Each corner of the tracked sprayer stands on a rocking bogie made of two upright plates. Design the plate; both are the same, and 1,600 are needed a year.

Datum is the pivot, a 20 mm pin. Two hub tubes, 60 mm in diameter, pass through the plate 170 mm to either side and 105 mm below, and are fixed to it. The bogie swings 11.8° each way. From 59 mm sideways of the pivot outward, parts of the frame come down to 34 mm above it, and the plate must pass under them at full swing.

In a turn with the machine standing on two corners, one plate takes 8.2 kN at the pivot, shared equally by the hubs. It works in mud among stones.

The outline comes from the swing. Directly over the pivot there is room, so the plate rises 41 mm there. It then falls away to both sides, and at full swing it still passes about 7 mm under the frame.

I cut it from 6 mm S235. With 4.1 kN at each hub, the neck 56 mm inboard of the hub sees 230 N m. It is 64 mm deep, a modulus of 4,100 mm³, so 56 MPa. Over the pivot the moment is larger but the plate is 120 mm deep, and the stress is similar.

The hub holes are 60.4 mm, which lets the tubes slip in for welding, with at least 11 mm of metal round them. The outline is symmetrical, so one part serves every position. Welding pulls the plates, so the 20 mm pivot hole is reamed in line through the finished bogie. Cut at 20 mm, the hole would leave the reamer nothing to true. So I cut it at 18 mm, which leaves 1 mm a side to be drilled out and reamed in line after welding.

The model, in CadQuery:

```python
"""Rocker plate, drawn lying flat: the pivot is the origin, and heights (z below) run along +y."""

import cadquery as cq

ROCKER_REACH = 170
ROCKER_DROP = 105
PIVOT_D = 20
PIVOT_STOCK = 2  # left in the pivot hole, which is drilled out and reamed in line to PIVOT_D after welding
HUB_D = 60
PLATE = 6


def both_sides(half):
    """A symmetric outline from its +x half."""
    return half + [(-c[0], *c[1:]) for c in reversed(half) if c[0]]


def rounded(corners, thickness):
    """A plate, centred on z = 0, through corners (x, y) or (x, y, radius)."""
    plate = (
        cq.Workplane("XY", origin=(0, 0, -thickness / 2))
        .polyline([c[:2] for c in corners])
        .close()
        .extrude(thickness)
    )
    for c in corners:
        if len(c) > 2:
            plate = plate.edges(cq.selectors.NearestToPointSelector((*c[:2], 0))).fillet(c[2])
    return plate


x, z = ROCKER_REACH, -ROCKER_DROP
result = (
    rounded(both_sides([(0, 42, 8), (28, 26, 40), (66, 13, 80), (135, -27, 80), (x + 46, z + 18, 30), (x + 38, z - 44, 30), (x - 38, z - 44, 30), (x - 56, -79, 10)]), PLATE)
    .faces(">Z")
    .workplane(origin=(0, 0, 0))
    .hole(PIVOT_D - PIVOT_STOCK)
    .faces(">Z")
    .workplane(origin=(0, 0, 0))
    .pushPoints([(-x, z), (x, z)])
    .hole(HUB_D + 0.4)
)
```
